Thin weight plates hang loosely on the pulldown carriage's peg and can lean in toward the column. We want a small fixed stop below the peg to catch them.

The carriage is a 42 mm square tube. From its outer face, the peg's collar holds the plates about 74 mm out at the peg's centre line; the stop's centre line lies 56 mm below the peg's root. Plates are up to 340 mm across and 50 kg in all. The peg slopes 12° up, so they press inward with no more than 104 N.

A bought push-in plug, 3 mm thick at its head, closes the end that the plates touch. A second stop goes on the loose sleeve at the column's foot, where it carries nothing. That makes 20,000 a year.

All this piece needs is the right length and a blunt end. I take 20 mm square S355 tube with a 1.5 mm wall, sawn square at both ends and welded by one end to the carriage's flat face.

At 70 mm, plus the plug's 3 mm head, it ends 73 mm from the carriage, 1 mm short of where the collar's face crosses the peg's centre line. Plates therefore seat on the collar first. One that leans in meets plastic while its rim is still well clear of the carriage.

The push runs along the tube's axis, and 104 N on about 110 mm² is 1 MPa, so strength does not set the section. A 20 mm square gives the plate a flat face to lean on and the weld four straight sides. It is powder coated together with the carriage.

The model, in FreeCAD:

```python
"""Plate rest."""

import FreeCAD as App
import Part
from FreeCAD import Vector

REST = 20
WALL = 1.5
CORNER = 3
REST_L = 70


def rounded_bar(size, length, r):
    """A square bar along z, centred on the axis, its long edges rounded."""
    bar = Part.makeBox(size, size, length, Vector(-size / 2, -size / 2, 0))
    upright = [
        e for e in bar.Edges
        if abs(e.Vertexes[0].Z - e.Vertexes[1].Z) > length / 2
    ]
    return bar.makeFillet(r, upright)


def sawn(size, length, wall=WALL):
    """A length of stock along z."""
    r = max(CORNER, 1.5 * wall)
    bore = size - 2 * wall
    tube = rounded_bar(size, length, r)
    inside = rounded_bar(bore, length, r - wall)
    return tube.cut(inside)


result = sawn(REST, REST_L)
Part.show(result)
```
